This bracket joins the pivot pin of a drill sharpening jig to the tilting trough that holds the drill. Datum B is the trough's hinge axis, which is horizontal.

- Pin: 9.5 mm steel, in the bracket's mid-plane, leaning 6° toward the wheel. Its collar meets the bracket 48.4 mm below B and 7.2 mm toward the wheel; 23 mm of pin stands above the collar, to be held for good.
- Hinge: an M6 × 16 hexagon bolt, 10 mm across flats, which must not turn. Its nut clamps with 1.7 kN.
- The trough's flat lug lies against the face 2.25 mm from the mid-plane. Its ridge, 5.5 × 1.8 × 0.7 mm, is centred 20.5 mm from B; its pointer, 6 mm wide, reaches 28 mm.
- Locate and mark half point angles of 41°, 49°, 59°, 68° and 88°, with end stops. At 41° the ridge is straight below B; it moves away from the wheel.
- The trough sweeps 11 mm from B.
- Load: 3.5 N m about B.
- 20,000 a year.

Notches, scale, stops and bolt pocket all lie on two flat faces, so one zinc die casting can form them along the die's pull. The die parts through the pin, and the metal is cast round it.

The plate is 4.5 mm thick. A hexagon pocket, 10.2 mm across flats and 2.7 mm deep, holds the bolt's head. On the other face are five notches, 0.8 mm deep with 45° flanks. The closest pair is 8° apart, 2.9 mm at the 20.5 mm radius, so 1.9 mm notches leave 1 mm between them there and 0.5 mm at their inner ends. The load on a notch is 3.5 N m / 20.5 mm, about 170 N, well under the nut's clamp force.

Ticks mark the settings at a radius of 32 mm. Raised pips, 2.5 mm high, stop the pointer at both ends. The socket round the pin is 13.8 mm across and 28.5 mm long, with eight ribs outside.

The part in FreeCAD (millimetres):

```python
"""Swivel bracket."""

import FreeCAD as App
import Part
from FreeCAD import Vector
from math import cos, radians, sin, tan

DRAFT = 1
LEAN, PIVOT_X, POST_H, BOLT_Z = 6, 6.8, 51, 103
SETTINGS = (41, 49, 59, 68, 88)  # half point angles
SLOPE = 90 - SETTINGS[0]
PIN_D, SOCKET_Z = 9.5, 3.6
PIN_STUB = 23  # knurled and cast in
QUAD_R, QUAD_FROM, QUAD_TO, QUAD_EDGE, QUAD_BACK, QUAD_BACK_L = 37.5, 205, 270.5, 8, 17, 42
QUAD_T = 4.5
SOCKET_R, SOCKET_L, SOCKET_RIBS, SOCKET_RIB_R, SOCKET_RIB_L = 6.9, 28.5, 8, 1.4, 20.5
HEX_AF = 10.2
HEX_DEPTH = 2.7
BOLT_HOLE = 6.2
BOLT_RELIEF = 6.8
POINTER_AT = 221
POINTER_W = 6
NOTCH_R, NOTCH_L, NOTCH_W, NOTCH_DEEP = 20.5, 6.5, 1.9, 0.8
TICK_R, TICK_L, PIP_R, PIP_L, PIP_W, PIP_H = 32, 6, 26, 6.5, 3.2, 2.5
PIVOT = App.Placement(Vector(PIVOT_X, 0, POST_H), App.Rotation(Vector(0, 1, 0), LEAN))
QUADRANT = App.Placement(Vector(0, 0, BOLT_Z), App.Rotation())
SOCKET = QUADRANT.inverse() * PIVOT * App.Placement(Vector(0, 0, SOCKET_Z), App.Rotation())


def polar(r, angle):
    return Vector(r * cos(radians(angle)), 0, r * sin(radians(angle)))


def on_mark(angle, solid):
    """The solid in its place on the quadrant, its x out along the mark and its z across it."""
    return solid.rotated(Vector(0, 0, 0), Vector(0, -1, 0), angle)


def rounded(face, *corners):
    """The face with its corners (point, radius) rounded."""
    prism = face.extrude(Vector(0, QUAD_T, 0))
    for point, radius in corners:
        middle = point + Vector(0, QUAD_T / 2, 0)
        upright = min(prism.Edges, key=lambda e: e.CenterOfMass.distanceToPoint(middle))
        prism = prism.makeFillet(radius, [upright])
    return min(prism.Faces, key=lambda f: f.CenterOfMass.y)


def turned(radius, bottom, top, bottom_round, top_round):
    """A solid about z from bottom to top, both rims rounded."""
    low = Vector(radius - bottom_round, 0, bottom + bottom_round)
    high = Vector(radius - top_round, 0, top - top_round)
    lower = Part.Arc(*[low + polar(bottom_round, a) for a in (270, 315, 360)])
    upper = Part.Arc(*[high + polar(top_round, a) for a in (0, 45, 90)])
    start, end = Vector(0, 0, bottom), Vector(0, 0, top)
    profile = Part.Wire([
        Part.LineSegment(start, lower.StartPoint).toShape(),
        lower.toShape(),
        Part.LineSegment(lower.EndPoint, upper.StartPoint).toShape(),
        upper.toShape(),
        Part.LineSegment(upper.EndPoint, end).toShape(),
        Part.LineSegment(end, start).toShape(),
    ])
    return Part.Face(profile).revolve(Vector(0, 0, 0), Vector(0, 0, 1), 360)


def hexagon(across_flats, y):
    corners = [polar(across_flats / 2 / cos(radians(30)), 90 + 60 * i) + Vector(0, y, 0) for i in range(6)]
    return Part.makePolygon(corners, True)


marks = [POINTER_AT + 90 - setting for setting in SETTINGS]
wedge = (90 - SLOPE + QUAD_BACK) / 2

# Quadrant: its top runs along the trough, its back down to the socket
top = polar(QUAD_EDGE / sin(radians(wedge)), SLOPE + wedge)
notch = polar(QUAD_EDGE / sin(radians(SLOPE + 180 - QUAD_FROM)), QUAD_FROM)
foot = [SOCKET.multVec(Vector(x, 0, 0.4)) for x in (-SOCKET_R - 0.7, 0)]
back = polar(QUAD_BACK_L, 270 + QUAD_BACK)
rim_start, rim_end = polar(QUAD_R, QUAD_FROM), polar(QUAD_R, QUAD_TO)
rim = Part.Arc(rim_start, polar(QUAD_R, (QUAD_FROM + QUAD_TO) / 2), rim_end).toShape()
sides = Part.makePolygon([rim_end, foot[0], foot[1], top + back, top, notch, rim_start])
edge = Part.Wire([rim] + sides.Edges)
quadrant = rounded(Part.Face(edge), (top, 9), (notch, 1.2), (rim_start, 8.5), (rim_end, 5))

# The outline is widest halfway through and drafts in to both faces
outline = quadrant.OuterWire
inner = outline.makeOffset2D(-QUAD_T / 2 * tan(radians(2 * DRAFT))).Wires[0]
swivel = Part.makeLoft(
    [inner.translated(Vector(0, -QUAD_T / 2, 0)), outline, inner.translated(Vector(0, QUAD_T / 2, 0))], True, True
)
flats = [f for f in swivel.Faces if abs(f.CenterOfMass.y) > QUAD_T / 2 - 0.01]
swivel = swivel.makeFillet(0.7, [e for f in flats for e in f.Edges])

# Ribbed socket
socket = turned(SOCKET_R, 0, SOCKET_L, 0.6, SOCKET_R - 0.2)
socket.Placement = SOCKET
ribs = []
for i in range(SOCKET_RIBS):
    rib = turned(SOCKET_RIB_R, 0.8, SOCKET_RIB_L, 1.3, 1.3)
    turn = App.Placement(Vector(0, 0, 0), App.Rotation(Vector(0, 0, 1), 360 * i / SOCKET_RIBS))
    rib.Placement = SOCKET * turn * App.Placement(Vector(SOCKET_R - 0.9, 0, 0), App.Rotation())
    ribs.append(rib)
swivel = swivel.fuse(socket).multiFuse(ribs)

# Bolt hole and the pocket that keeps the head from turning
hex_mouth = HEX_AF + 2 * HEX_DEPTH * tan(radians(2 * DRAFT))
hex_floor = HEX_DEPTH - QUAD_T / 2
pocket = Part.makeLoft([hexagon(hex_mouth, -QUAD_T / 2), hexagon(HEX_AF, hex_floor)], True, True)
bolt_hole = Part.makeCylinder(BOLT_HOLE / 2, 2 * QUAD_T, Vector(0, hex_floor, 0), Vector(0, 1, 0))
relief = Part.makeCone(BOLT_RELIEF / 2, 0, BOLT_RELIEF / 2, Vector(0, hex_floor, 0), Vector(0, 1, 0))
swivel = swivel.cut(pocket).cut(bolt_hole.fuse(relief))

# Far face: a notch and a tick for each setting, and a stop at each end of the pointer's travel; one runs into the socket
for radius, length, width, depth in ((NOTCH_R, NOTCH_L, NOTCH_W, NOTCH_DEEP), (TICK_R, TICK_L, 1, 0.3)):
    x1, x2 = radius - length / 2, radius + length / 2
    for mark in marks:
        groove = Part.makeWedge(
            x1 + depth, QUAD_T / 2 - depth, depth - width / 2, -width / 2, x1,
            x2 - depth, QUAD_T / 2, width / 2 - depth, width / 2, x2,
        )
        swivel = swivel.cut(on_mark(mark, groove))
for mark, side, width in ((marks[0], 1, 2 * PIP_W), (marks[-1], -1, PIP_W)):
    across = side * (POINTER_W + width) / 2
    pip = Part.makeBox(PIP_L, PIP_H, width, Vector(PIP_R - PIP_L / 2, QUAD_T / 2, across - width / 2))
    pip = pip.makeFillet(0.8, [e for e in pip.Edges if e.BoundBox.YLength > PIP_H / 2])
    swivel = swivel.fuse(on_mark(mark, pip))

pin = Part.makeCylinder(PIN_D / 2, PIN_STUB)
pin = pin.makeChamfer(1, [e for e in pin.Edges if e.CenterOfMass.z > PIN_STUB - 0.01])
pin.Placement = SOCKET
swivel = swivel.cut(pin)

result = swivel
Part.show(result)
```
